This part bolts a 1 kW servo motor to its machine and holds the fixed shaft bearing. Datum: mounting face z = 0, rearwards positive, on the shaft axis; 0° is horizontal, and angles run anticlockwise seen from behind.

- Machine: 130 mm square flange; pilot 110 h7, 3 mm high; four M8 on a 145 circle at 45°, with 13 mm heads behind the flange.
- Bearing 62 outside, z = 10.85 to 26.85. A keeper ring clamps it from the front with four M3 on a 73 circle at 0°.
- Seal cover: 89 bore, z = -3 to 11; four M4 on a 77 circle at 45°. Its O-ring seals in the bore; the M4 threads lie inside it and run through to the windings, so their heads have sealing washers.
- Frame: face at z = 18, with a 123 spigot reaching 5 forwards and an O-ring. Four M5 at radius 68, from 30° every 90°; their heads stay behind z = 0.
- Windings start at z = 19.5 outside radius 40; the rotor starts at z = 30.
- Loads: 680 N radial and 640 N axial at the bearing, 18 N m to the flange.
- Coolant spray; 20,000 a year.

The bracket joins three concentric fits, a bearing seat and four screw patterns, and 20,000 a year pays for a die. I cast it in A380 with 0.6 mm of stock on the turned faces.

The flange is 12 mm thick. Behind it the body steps in to four lobes, whose scalloped corners leave room for the M8 heads. The M5 heads sit in notches 9 mm deep. With its washer a head is 6.2 mm high, so it stays 2.8 mm below the mounting face.

The bearing seat is 15.85 mm deep for a 16 mm ring, so the keeper clamps the ring and not the casting. A hub at least 3 mm thick surrounds the seat, and a shoulder behind it takes inward thrust. The space round the hub is cored out for the windings, and eight ribs cross its deeper outer part. Bosses give the M3 and M4 screws 8 mm of thread. The 123 register has a lead-in that closes the O-ring gently.

Two M5 jack holes, on a 150 circle at 38° and 218°, serve to push the motor off its machine. Blind holes in the mounting face couldn't do that, as no screw in them can be reached once the motor is mounted. So these are tapped right through the 12 mm flange, for screws from behind, and take the place of two of the corners' cores. An 8.5 mm screw head passes the lobe beside it by 0.4 mm, and each thread lies 0.3 mm clear of the nearest M8 head. With the M8 bolts out, an M5x20 reaches 8 mm past the mounting face, which frees the 3 mm pilot.

The model, in build123d:

```python
"""Front bracket."""

import functools
import math
from build123d import *

STOCK = 0.6  # machining stock
DRAFT, CORE_DRAFT = 1.5, 3
LEAD = 0.5  # lead-in chamfer
PITCH = {2.5: 0.45, 3: 0.5, 4: 0.7, 5: 0.8, 10: 1.25}
CLEAR = {2.5: 2.7, 3: 3.4, 4: 4.5, 5: 5.5}
CORED = {3: 2.2, 4: 3, 5: 3.8}  # cast leads for tapped holes
SEAL_LEAD = 1.2
FRAME_AT = 18
BODY_W, LOBE_W, SCALLOP_R, LOBE_EDGE_R = 128, 83, 15, 2
TIE_R, TIE_ANGLE = 68, 30
TIE_X, TIE_Y = TIE_R * math.cos(math.radians(TIE_ANGLE)), TIE_R * math.sin(math.radians(TIE_ANGLE))
TIES = [(TIE_X, TIE_Y), (-TIE_Y, TIE_X), (-TIE_X, -TIE_Y), (TIE_Y, -TIE_X)]
JOINT_D = 123
JOINT_L = 5
FLANGE_W, FLANGE_T, FLANGE_CORNER_D, FLANGE_EDGE_R = 130, 12, 165, 4
PILOT_D, PILOT_H = 110, 3  # h7
BOLT_CIRCLE, BOLT_HOLE = 145, 9  # for M8
JACK_CIRCLE, JACK_ANGLE, JACK_THREAD, JACK_SINK = 150, 38, FLANGE_T + 1, 5.8  # right through the flange, for screws from behind
NOTCH_W, NOTCH_DEPTH = 12.6, 9
RECESS_D, RECESS_FLOOR = 89, 11
FRONT_BEARING = (30, 62, 16)  # 6206
FRONT_BEARING_AT = RECESS_FLOOR - 0.15  # it stands proud of its seat, so the keeper clamps it
FRONT_SHOULDER = FRONT_BEARING_AT + FRONT_BEARING[2]
FRONT_HUB_D, FRONT_HUB_END, FRONT_OPENING_D = 68, 29, 55
FRONT_WEB_END, FRONT_RIB_END, FRONT_CORE_FLOOR = 15, 19, 3.5
RIB_W, BOSS_D = 3, 8.5
CORNER_CORE_D, FLANGE_CORES, BRACKET_LOBE_CORES = 4.5, [(56, 44), (44, 56)], [(38, 52.5), (29.5, 59), (37.1, 59.4)]
COVER_SCREW_CIRCLE = 77
KEEPER_CIRCLE = 73


def polar(r, angle):
    return r * math.cos(math.radians(angle)), r * math.sin(math.radians(angle))


def circle_of(d, count, start):
    return [polar(d / 2, start + 360 * k / count) for k in range(count)]


def turned_by(points, angle):
    c, s = polar(1, angle)
    return [(x * c - y * s, x * s + y * c, *rest) for x, y, *rest in points]


def slope(length, angle):
    return length * math.tan(math.radians(angle))


def corners(w, h, x=0, y=0):
    return [(x + i * w / 2, y + j * h / 2) for i, j in ((1, 1), (-1, 1), (-1, -1), (1, -1))]


def round_corner(before, here, after, radius):
    """Start, middle and end of the arc that rounds a corner."""
    back, on = (before - here).normalized(), (after - here).normalized()
    half = math.radians(back.get_angle(on)) / 2
    leg, rise = radius / math.tan(half), radius / math.sin(half) - radius
    return [here + back * leg, here + (back + on).normalized() * rise, here + on * leg]


def runs(points, closed=True):
    """An outline as straight runs (a, b) and arcs (a, middle, b)."""
    places = [Vector(*p[:2]) for p in points]
    stops = [round_corner(places[k - 1], places[k], places[(k + 1) % len(places)], p[2]) if any(p[2:]) else [places[k]] for k, p in enumerate(points)]
    out = []
    for stop, after in zip(stops, stops[1:] + [stops[0] if closed else None]):
        if len(stop) == 3:
            out.append(tuple(stop))
        if after and (after[0] - stop[-1]).length > 1e-6:
            out.append((stop[-1], after[0]))
    return out


def outline(points, plane=Plane.XY):
    with BuildSketch(plane) as sketch:
        with BuildLine():
            for run in runs(points):
                (Line if len(run) == 2 else ThreePointArc)(*run)
        make_face()
    return sketch.sketch


def revolved(points):
    with BuildPart() as body:
        revolve(outline(points, Plane.XZ), Axis.Z)
    return body.part


def drafted(sketch, start, end, angle):
    """The sketch at z = start, drawn to z = end and narrowing by the draft angle."""
    with BuildPart() as body:
        extrude(sketch, amount=abs(end - start), dir=(0, 0, 1), taper=angle)
    return (body.part if end > start else body.part.mirror(Plane.XY)).moved(Location((0, 0, start)))


def pin(d, start, end, angle):
    """A round boss or core, d across at z = start and narrowing to z = end."""
    return revolved([(0, start), (d / 2, start), (d / 2 - slope(abs(end - start), angle), end), (0, end)])


def drill_depth(d, thread):
    return thread + 2 * PITCH[d]


def tapped(d, thread, flat=False):
    """A blind tapped hole from z = 0 downwards."""
    core, deep = (d - PITCH[d]) / 2, drill_depth(d, thread)
    return revolved([(0, 0), (d / 2, 0), (d / 2, -thread), (core, -thread), (core, -deep), (0, -deep - (0 if flat else slope(core, 31)))])


def facing_front(points, z):
    return [Location((x, y, z), (180, 0, 0)) for x, y in points]


def lobes(edge_r=LOBE_EDGE_R, other_r=LOBE_EDGE_R):
    """The body's section; edge_r rounds the edge beside each tie screw, and other_r the one across the scallop."""
    b, w = BODY_W / 2, LOBE_W / 2
    return [p for k in range(4) for p in turned_by([(b, w, edge_r), (w, w, SCALLOP_R), (w, b, other_r)], 90 * k)]


def rib(inside, outside, root, tip):
    """A radial rib along +x."""
    width = RIB_W + 2 * slope(abs(tip - root), CORE_DRAFT)
    return drafted(outline(corners(outside - inside, width, (inside + outside) / 2)), root, tip, CORE_DRAFT)


def notch(x, y, width, length):
    """A slot with a round end at (x, y) that runs out along +x."""
    return [(x - width / 2, y - width / 2, width / 2), (x + length, y - width / 2), (x + length, y + width / 2), (x - width / 2, y + width / 2, width / 2)]


def register_cut(face, way):
    """The bore that takes a body spigot; way is 1 if it runs to the rear."""
    r, floor = JOINT_D / 2, face + way * (JOINT_L + 0.5)
    return [(r + LEAD, face), (r, face + way * SEAL_LEAD), (r, floor), (r - 1.5, floor)]


def outer_cut(path, z):
    """What a cut along path takes away, as far as the plane z."""
    return revolved([*path, (path[-1][0], z), (path[0][0], z)])


def inner_cut(path):
    """What lies between path and the axis."""
    if path[-1][1] == path[-2][1]:
        path = path[:-1]
    return revolved([*path, (0, path[-1][1]), (0, path[0][1])])


SWING_R = FLANGE_CORNER_D / 2 + 1
ROOM_R = JOINT_D / 2 - 0.4  # the castings' hollows at their mouths
LOBE_SWING_R = math.hypot(BODY_W, LOBE_W) / 2 + 1
BRACKET_FACE = [(RECESS_D / 2 - 1.5, -PILOT_H), (PILOT_D / 2 - LEAD, -PILOT_H), (PILOT_D / 2 - 0.01, LEAD - PILOT_H), (PILOT_D / 2 - 0.01, 0), (SWING_R, 0)]
BRACKET_BORE = [
    (RECESS_D / 2 + LEAD, -PILOT_H), (RECESS_D / 2, SEAL_LEAD - PILOT_H), (RECESS_D / 2, RECESS_FLOOR),
    (FRONT_BEARING[1] / 2 + LEAD, RECESS_FLOOR), (FRONT_BEARING[1] / 2, RECESS_FLOOR + LEAD), (FRONT_BEARING[1] / 2, FRONT_SHOULDER),
    (FRONT_OPENING_D / 2 - 1, FRONT_SHOULDER)]
BRACKET_BACK = [(JOINT_D / 2 - 1.5, FRAME_AT), (LOBE_SWING_R, FRAME_AT)]
BRACKET_REGISTER = register_cut(FRAME_AT, -1)
MOUNT_HOLES = circle_of(BOLT_CIRCLE, 4, 45)
JACK_HOLES = circle_of(JACK_CIRCLE, 2, JACK_ANGLE)
COVER_SCREWS = circle_of(COVER_SCREW_CIRCLE, 4, 45)
KEEPER_SCREWS = circle_of(KEEPER_CIRCLE, 4, 0)


@functools.cache
def front_bracket_casting():
    front, back = -PILOT_H - STOCK, FRAME_AT + STOCK
    recess, seat = RECESS_D / 2 - 0.4, FRONT_BEARING[1] / 2 - 0.4
    with BuildSketch() as flange:
        Rectangle(FLANGE_W, FLANGE_W)
        Circle(FLANGE_CORNER_D / 2, mode=Mode.INTERSECT)
        fillet(flange.vertices(), FLANGE_EDGE_R)
    with BuildPart() as part:
        add(drafted(flange.sketch, FLANGE_T, -STOCK, DRAFT))
        add(drafted(outline(lobes()), FLANGE_T, back, DRAFT))
        add(pin(PILOT_D + 2.5 * STOCK, 0, front, CORE_DRAFT))
        add(pin(FRONT_HUB_D + 6, FRAME_AT, FRONT_HUB_END, CORE_DRAFT))
        # Room for the coil ends, cored on behind the pilot
        add(revolved([
            (FRONT_HUB_D / 2, FRONT_HUB_END + 1), (FRONT_HUB_D / 2 + 0.8, FRONT_WEB_END, 1.5), (RECESS_D / 2 + 3.5, FRONT_WEB_END, 1.5),
            (RECESS_D / 2 + 4.2, FRONT_CORE_FLOOR, 1.5), (ROOM_R - 0.4, FRONT_CORE_FLOOR, 2), (ROOM_R, back), (ROOM_R, FRONT_HUB_END + 1)]), mode=Mode.SUBTRACT)
        # Ribs and screw bosses
        with PolarLocations(0, 8):
            add(rib(RECESS_D / 2 + 1, ROOM_R + 1, FRONT_CORE_FLOOR - 1, FLANGE_T - 1))
        with Locations(COVER_SCREWS + KEEPER_SCREWS):
            add(pin(BOSS_D + 0.5, FRONT_WEB_END - 1, FRONT_RIB_END, CORE_DRAFT))
        # Recess for the seal cover, and bearing seat
        add(inner_cut([
            (recess, front), (recess - 0.7, RECESS_FLOOR - STOCK, 1), (seat, RECESS_FLOOR - STOCK), (seat - 0.7, FRONT_SHOULDER - STOCK, 1),
            (FRONT_OPENING_D / 2 + 0.2, FRONT_SHOULDER - STOCK), (FRONT_OPENING_D / 2, FRONT_HUB_END)]), mode=Mode.SUBTRACT)
        # The corners are cored out from behind, round each bolt's seat, except where a jack hole takes a core's place
        for places, face in ((FLANGE_CORES, FLANGE_T), (BRACKET_LOBE_CORES, back)):
            with Locations([p for k in range(4) for p in turned_by(places, 90 * k) if all(math.dist(p, hole) > CORNER_CORE_D for hole in JACK_HOLES)]):
                add(pin(CORNER_CORE_D, face, FRONT_CORE_FLOOR, 2), mode=Mode.SUBTRACT)
        with Locations(JACK_HOLES):
            add(pin(CORED[5], -STOCK, JACK_THREAD, 2), mode=Mode.SUBTRACT)
        with Locations(TIES):
            add(pin(CLEAR[5] - 0.3, back, NOTCH_DEPTH + 1.5, CORE_DRAFT), mode=Mode.SUBTRACT)
        # Notches for the screw heads, and cored bolt holes
        with PolarLocations(0, 4):
            add(drafted(outline(notch(TIE_X, TIE_Y, NOTCH_W, NOTCH_W)), -STOCK, NOTCH_DEPTH, CORE_DRAFT), mode=Mode.SUBTRACT)
        with Locations(MOUNT_HOLES):
            add(pin(BOLT_HOLE - 0.5, -STOCK, FLANGE_T, 2), mode=Mode.SUBTRACT)
    return part.part


with BuildPart() as part:
    add(front_bracket_casting())
    add(outer_cut(BRACKET_FACE, -PILOT_H - 2), mode=Mode.SUBTRACT)
    add(inner_cut(BRACKET_BORE), mode=Mode.SUBTRACT)
    add(outer_cut(BRACKET_BACK, FRONT_HUB_END), mode=Mode.SUBTRACT)
    add(revolved([*BRACKET_REGISTER, (BRACKET_REGISTER[-1][0], FRAME_AT)]), mode=Mode.SUBTRACT)
    with Locations(MOUNT_HOLES):
        Hole(BOLT_HOLE / 2)
    with Locations(TIES):
        Hole(CLEAR[5] / 2)
    with Locations(COVER_SCREWS):
        Hole(4 / 2)
    with Locations(KEEPER_SCREWS):
        Hole(3 / 2)
    with Locations(facing_front(JACK_HOLES, 0)):
        add(tapped(5, JACK_THREAD), mode=Mode.SUBTRACT)
        add(pin(JACK_SINK, 0, -1, 45), mode=Mode.SUBTRACT)

result = part.part
```
